- Output arm of a micro servo: it turns a model aircraft's flap through a slot.
- Output shaft: 20-tooth spline, 3.9 mm across, 3.3 mm long. Heights are from where the spline starts.
- An M2 × 4 screw, head 3.9 × 1.3 mm, goes into the shaft from above. It needs 3.3 mm of thread.
- The slot takes a 3 mm round pin, 10.5 mm from the axis, between 5.2 and 8.7 mm up.
- The servo's case reaches up to -0.3 mm round the shaft, and to -0.6 mm at most under the rest of the arm's sweep.
- Load: 27 N sideways on the pin at stall, 9 N for long spells.
- Pushed on by thumb at any tooth, and removable. It slides in the slot without grease.
- Quantity 50,000 a year; weight matters.

The pin rubs in a dry slot, which suits acetal, and the whole arm with its pin is one moulding. 27 N at half the pin's 4.5 mm height bends its root with 60 N·mm / 2.65 mm³ = 23 MPa, which acetal bears.

The plate is 1.6 mm thick and sits at the top of the hub, from 3.1 to 4.7 mm, so it passes well above the case. It tapers from the 6.8 mm hub to a 5.2 mm tip, to save weight where the bending is least.

The splined socket is 3.3 mm deep and 0.012 mm tight: a thumb can push it on, and the screw holds it in use. A cone at its mouth leads the spline in. The screw's head sits in a dished recess with its floor at 4.0 mm. That leaves 0.7 mm of plastic to clamp and gives the screw its 3.3 mm of thread.

The model, in build123d:

```python
"""Arm."""

import math
from build123d import *

DRAFT, COVER_DRAFT, EDGE_R = 0.5, 1.0, 0.3
LEAD_IN, BREAK = 0.3, 0.1  # chamfers at large and small seats
SPLINE_PRESS = 0.012
HUB_D = 6.8
HUB_H = 4.7
ARM_T = 1.6
ARM_L, ARM_END_D = 12.9, 5.2
DRIVE_PIN_R, DRIVE_PIN_D, DRIVE_PIN_H = 10.5, 3.0, 4.5
RECESS_D, RECESS_H, RECESS_SLOPE, ARM_HOLE = 4.6, 0.7, 20, 2.3
SPLINE_D, SPLINE_L, SPLINE_TEETH, SPLINE_DEPTH = 3.9, 3.3, 20, 0.25  # the shaft's spline
UP = (Align.CENTER, Align.CENTER, Align.MIN)


def level(z):
    return Plane.XY.offset(z)


def spline_outline(z, d):
    step = 360 / SPLINE_TEETH
    tooth = [(d / 2, -0.1), (d / 2, 0.1), (d / 2 - SPLINE_DEPTH, 0.4), (d / 2 - SPLINE_DEPTH, 0.6)]
    with BuildSketch(level(z)) as outline:
        Polygon(*(Vector(r, 0).rotate(Axis.Z, (k + share) * step) for k in range(SPLINE_TEETH) for r, share in tooth), align=None)
    return outline.sketch


with BuildPart() as arm:
    with BuildSketch(level(HUB_H - ARM_T)):
        lean = math.asin((HUB_D - ARM_END_D) / 2 / ARM_L)
        a = Vector(math.cos(lean), -math.sin(lean)) * HUB_D / 2
        b = Vector(math.cos(lean), -math.sin(lean)) * ARM_END_D / 2 + Vector(0, -ARM_L)
        with BuildLine():
            ThreePointArc(a, (0, HUB_D / 2), (-a.X, a.Y))
            Line((-a.X, a.Y), (-b.X, b.Y))
            ThreePointArc((-b.X, b.Y), (0, -ARM_L - ARM_END_D / 2), b)
            Line(b, a)
        make_face()
    extrude(amount=ARM_T, taper=COVER_DRAFT)
    fillet(arm.edges().group_by(Axis.Z)[-1], EDGE_R)
    with BuildSketch(level(HUB_H - ARM_T)):
        Circle((HUB_D - BREAK / 2) / 2)
    extrude(amount=ARM_T - HUB_H, taper=DRAFT)
    fillet(arm.edges().group_by(Axis.Z)[0], EDGE_R / 2)
    # Drive pin
    with BuildSketch(level(HUB_H)):
        with Locations((0, -DRIVE_PIN_R)):
            Circle(DRIVE_PIN_D / 2)
    extrude(amount=DRIVE_PIN_H, taper=DRAFT)
    fillet(arm.edges().group_by(Axis.Z)[-1], EDGE_R)
    fillet([edge for edge in arm.edges().filter_by(GeomType.CIRCLE) if abs(edge.radius - DRIVE_PIN_D / 2) < 0.01], EDGE_R / 2)
    # Dished recess and hole for the arm screw
    with BuildSketch(level(HUB_H)):
        Circle(RECESS_D / 2)
    extrude(amount=-RECESS_H, taper=RECESS_SLOPE, mode=Mode.SUBTRACT)
    fillet([edge for edge in arm.edges().filter_by(GeomType.CIRCLE) if abs(edge.radius - RECESS_D / 2) < 0.01], EDGE_R)
    Cylinder(ARM_HOLE / 2, HUB_H, align=UP, mode=Mode.SUBTRACT)
    # Splined socket with a lead-in; a thumb pushes it on with 25 N
    extrude(spline_outline(0, SPLINE_D - SPLINE_PRESS), SPLINE_L, mode=Mode.SUBTRACT)
    Cone(SPLINE_D / 2 + BREAK, SPLINE_D / 2 + BREAK - 2 * LEAD_IN, 2 * LEAD_IN, align=UP, mode=Mode.SUBTRACT)

result = arm.part
```
